Please design the cover for the idle end of a ball screw axis. Measure from the profile's end face outwards, from its centre line (y) and its underside (z).

- Profile, 100 × 52: M4 threads 17 deep at y ±44.5, z 48 and y ±32.5, z 8. Dowels, 4 mm, at ±40.5, z 8, stand 5 out.
- Floating bearing, 19 × 6, axis z 40.5, from 1.1 to 7.1 out. It must slide. The shaft ends 9.3 out.
- Steel strip, 78 × 0.08, underside z 51.7, ends 7 out. A 66 × 6.5 × 1.52 plate clamps it, under two M4 set screws 56 apart.
- Two buffers at ±19, z 36: 7.8 diameter, 6 deep, with an 8.6 bead behind a 3 mm ring.
- G1/8 suction port into the profile, which is open above z 12.

The carriage can push on the inner face with 1,100 N. Room: 18 long, 115 × 80. Indoors, 1,500 a year.

Everything precise sits on the inner face: bearing, dowels, strip and buffers. So I cast the body in A356 in a permanent die, which 1,500 a year will pay for, and mill that face and its seats together. The bearing then lies true to the dowels.

The cover is 15.6 mm thick. The bearing seat is 19.01 mm, a sliding fit, and 10.1 deep, which leaves 0.8 mm beyond the shaft's end for the screw to grow. The strip's slot runs above it, 2.6 high, under a roof of about 4.7 mm that takes the set screws.

Three cored pockets, 8 deep with 3° of draft, save metal below. The suction port opens into the middle one, which reaches above the profile's floor. The screw heads are sunk below the face and bear on 10.1 mm of metal. At the stop the four screws share the 1,100 N, the upper pair taking more.

The part in FreeCAD (millimetres):

```python
"""End cover.

x = 0 is the outer face and x runs inwards, so the profile's end face is at x = 15.6. y and z are measured as in the brief.
"""

import math
import FreeCAD as App
import Part
from FreeCAD import Vector

END_T = 15.6
SCREW_Z = 40.5
LEAD_IN = 0.3
DRAFT = 1
CORE_DRAFT = 3
CORE_R = 1.5
SIDES = (-1, 1)
COVER_SCREWS = [(s * y, z) for y, z in ((44.5, 48), (32.5, 8)) for s in SIDES]
DOWELS = [(s * 40.5, 8) for s in SIDES]
DOWEL_L = 12
DOWEL_IN = 7
DOWEL_CORE = 3.8
DOWEL_DEPTH = DOWEL_L - DOWEL_IN + 0.5
DOWEL_SLIP = 4.02
STRIP_W = 78
STRIP_Z = 51.7
JAW_L, JAW_Z = 7.5, 54.3  # depth and roof of the slot that takes the strip's end
SET_SCREW_Y = 28
LOOSE_OD = 19
LOOSE_SEAT_D = LOOSE_OD + 0.01
LOOSE_FLOOR = 5.5
STOCK = 1.1  # machining stock on the castings
CBORE_D = 8.2
CLEAR_D = 4.5
END_W, END_TOP, END_BOTTOM, END_R = 101.2, 59, 1.5, 1.5
END_SEAT = 5.5  # where the screw heads bear
CROWN_Z, CROWN_R, CROWN_ANGLE = 27.5, 23, 2  # the face falls away from a flat disc
END_FACETS = [
    ((5.7, 0, END_TOP), (5.7, 10, END_TOP), (0.6, 0, 54.8)),  # top
    ((5.5, 0, 1.7), (5.5, 10, 1.7), (0.2, 0, 3.3)),  # bottom
    ((5.4, 50.4, 10), (5.4, 50.4, 40), (1.2, 49.3, 10)),  # side
    ((16, 50.6, 54.5), (16, 49.5, END_TOP), (5.4, 50.3, 54.5)),  # shoulder
    ((1.4, 45.8, 55.3), (1.4, 49.2, 51.7), (6.5, 48.3, END_TOP)),  # upper corner
    ((0.8, 39, 3.1), (1.3, 49.2, 9), (9.6, 50.5, 2.2)),  # lower corner
]
END_POCKETS = [(0, 16, 52, 21, 8), (34, 20.5, 11, 13, 8), (-34, 20.5, 11, 13, 8)]  # y, z, width, height, depth
AIR_Z = 13.5
AIR_D = 9.728
EDGE_R = 0.8
BUFFERS = [(s * 19, 36) for s in SIDES]
BUFFER_HOLE = 7.8
BUFFER_IN = 6
BUFFER_RING = 3
BUFFER_ROOM = 8.8


def rounded(corners, spot=Vector(0, 0, 0), right=Vector(1, 0, 0)):
    """A closed wire through corners (u, v) or (u, v, radius), with u to the right of spot and v up."""
    points = [spot + right * c[0] + Vector(0, 0, c[1]) for c in corners]
    bends = []
    for i, (u, v, *radius) in enumerate(corners):
        p = points[i]
        r = radius[0] if radius else 0
        before = (points[i - 1] - p).normalize()
        after = (points[(i + 1) % len(points)] - p).normalize()
        half = before.getAngle(after) / 2
        reach = r / math.tan(half)
        middle = p
        if r:
            middle = p + (before + after).normalize() * (r / math.sin(half) - r)
        bends.append((p + before * reach, middle, p + after * reach, r))
    edges = []
    for i, (start, middle, end, r) in enumerate(bends):
        edges.append(Part.LineSegment(bends[i - 1][2], start).toShape())
        if r:
            edges.append(Part.Arc(start, middle, end).toShape())
    return Part.Wire(edges)


def both_sides(half):
    """The whole outline from its half at u > 0."""
    return half + [(-u, *rest) for u, *rest in reversed(half)]


def turned(outline):
    """The solid of revolution about z of an outline (r, z)."""
    return Part.Face(rounded(outline)).revolve(Vector(0, 0, 0), Vector(0, 0, 1), 360)


def drafted(corners, spot, length, angle):
    """The rectangular outline (y, z) at spot drawn out along -x, its sides leaning in by the angle."""
    lean = length * math.tan(math.radians(angle))
    middle = sum(c[1] for c in corners) / len(corners)
    far = [
        (u - math.copysign(lean, u), v - math.copysign(lean, v - middle), *[r - lean for r in radius])
        for u, v, *radius in corners
    ]
    right = Vector(0, 1, 0)
    return Part.makeLoft([rounded(corners, spot, right), rounded(far, spot - Vector(length, 0, 0), right)], True, True)


def hole(*steps, chamfer=LEAD_IN, point=False):
    """A hole down from z = 0 in steps (diameter, depth), with a chamfered mouth and perhaps a drill's point."""
    r = steps[0][0] / 2
    outline, top = [(0, 0), (r + chamfer, 0)] if chamfer else [(0, 0)], -chamfer
    for d, depth in steps:
        outline += [(d / 2, top), (d / 2, -depth)]
        top = -depth
    return turned(outline + [(0, top - point * 0.3 * steps[-1][0])])


def drill(part, shape, way, spots):
    """Cuts the hole into the face that looks along way, at every spot."""
    turn = App.Rotation(Vector(0, 0, 1), Vector(*way))
    return part.cut([shape.transformed(App.Placement(Vector(*spot), turn).toMatrix()) for spot in spots])


def beyond(spot, way):
    """A block that fills the space beyond the plane through spot, on the side of way."""
    size = 400
    block = Part.makeBox(size, size, size, Vector(-size / 2, -size / 2, 0))
    block.Placement = App.Placement(spot, App.Rotation(Vector(0, 0, 1), way))
    return block


def cut_facets(part, facets, inside):
    """Cuts each plane, given by three points, and its mirror image off the piece; inside is a point that stays."""
    for points in facets:
        for side in SIDES if points[0][1] else (1,):
            a, b, c = (Vector(x, side * y, z) for x, y, z in points)
            normal = (b - a).cross(c - a)
            if normal.dot(a - inside) < 0:
                normal = normal * -1
            part = part.cut(beyond(a, normal))
    return part


def creases(part, chosen):
    """The edges of a part at which its faces meet at over 12 degrees, and whose middles are chosen."""
    found = []
    for edge in part.Edges:
        middle = edge.discretize(3)[1]
        if not chosen(middle):
            continue
        faces = part.ancestorsOfType(edge, Part.Face)
        normals = [face.normalAt(*face.Surface.parameter(middle)) for face in faces]
        if math.degrees(normals[0].getAngle(normals[-1])) > 12:
            found.append(edge)
    return found


def core_pockets(part, pockets, x):
    """Cores the pockets out of the raw face at x."""
    for y, z, width, height, depth in pockets:
        outline = both_sides([(width / 2, -height / 2, 4), (width / 2, height / 2, 4)])
        core = drafted(outline, Vector(x, y, z), depth + STOCK, CORE_DRAFT)
        floor = x - depth - STOCK
        core = core.makeFillet(CORE_R, [e for e in core.Edges if abs(e.CenterOfMass.x - floor) < 0.01])
        part = part.cut(core)
    return part


def cored_bore(d, depth):
    """A drafted core that leaves stock in a bore of that diameter."""
    return turned([(0, 0), (d / 2 - STOCK, 0), (d / 2 - STOCK - depth * math.tan(math.radians(CORE_DRAFT)), -depth, CORE_R), (0, -depth)])


def end_cover_casting():
    """As it leaves the die, which parts at the inner face."""
    back, top = END_T + STOCK, END_TOP + 0.1
    outline = both_sides([(END_W / 2, END_BOTTOM, END_R), (END_W / 2, top)])
    casting = drafted(outline, Vector(back, 0, 0), back + 1, DRAFT)
    crown = [(0, 0), (CROWN_R, 0), (END_W, (END_W - CROWN_R) * math.tan(math.radians(CROWN_ANGLE))), (END_W, 2 * back), (0, 2 * back)]
    inwards = App.Placement(Vector(0, 0, CROWN_Z), App.Rotation(Vector(1, 1, 1), 120))
    casting = casting.common(turned(crown).transformed(inwards.toMatrix()))
    casting = cut_facets(casting, END_FACETS, Vector(END_T / 2, 0, CROWN_Z))
    casting = casting.makeFillet(EDGE_R, creases(casting, lambda at: at.x < END_T))
    casting = core_pockets(casting, END_POCKETS, back)
    return drill(casting, cored_bore(LOOSE_OD, END_T - LOOSE_FLOOR), (1, 0, 0), [(back, 0, SCREW_Z)])


def buffer_hole():
    return hole((BUFFER_HOLE, BUFFER_RING), (BUFFER_ROOM, BUFFER_IN), chamfer=0.5)


def strip_slot():
    """The round-ended slot for the strip, from the inner face outwards."""
    y, low, high = (STRIP_W + 0.4) / 2, STRIP_Z, JAW_Z
    middle, r = (low + high) / 2, (high - low) / 2
    outline = Part.Wire([
        Part.LineSegment(Vector(END_T, -y, low), Vector(END_T, y, low)).toShape(),
        Part.Arc(Vector(END_T, y, low), Vector(END_T, y + r, middle), Vector(END_T, y, high)).toShape(),
        Part.LineSegment(Vector(END_T, y, high), Vector(END_T, -y, high)).toShape(),
        Part.Arc(Vector(END_T, -y, high), Vector(END_T, -y - r, middle), Vector(END_T, -y, low)).toShape(),
    ])
    return Part.Face(outline).extrude(Vector(-JAW_L, 0, 0))


cover = end_cover_casting()
cover = cover.cut(beyond(Vector(END_T, 0, 0), Vector(1, 0, 0)))
cover = drill(cover, hole((CBORE_D, END_SEAT), (CLEAR_D, END_T), chamfer=0), (-1, 0, 0), [(0, y, z) for y, z in COVER_SCREWS])
cover = drill(cover, hole((AIR_D, END_T - END_POCKETS[0][-1] + 1)), (-1, 0, 0), [(0, 0, AIR_Z)])
cover = drill(cover, hole((4, END_TOP - JAW_Z + 1), chamfer=0), (0, 0, 1), [(END_T - JAW_L / 2, s * SET_SCREW_Y, END_TOP + 0.5) for s in SIDES])
# Seat of the floating bearing, slot for the strip, dowel and buffer holes
cover = drill(cover, hole((LOOSE_SEAT_D, END_T - LOOSE_FLOOR), chamfer=0.5), (1, 0, 0), [(END_T, 0, SCREW_Z)])
cover = cover.cut(strip_slot())
cover = drill(cover, hole((DOWEL_SLIP, DOWEL_DEPTH), (DOWEL_CORE, DOWEL_DEPTH + 1), point=True), (1, 0, 0), [(END_T, y, z) for y, z in DOWELS])
cover = drill(cover, buffer_hole(), (1, 0, 0), [(END_T, y, z) for y, z in BUFFERS])

result = cover
Part.show(result)
```
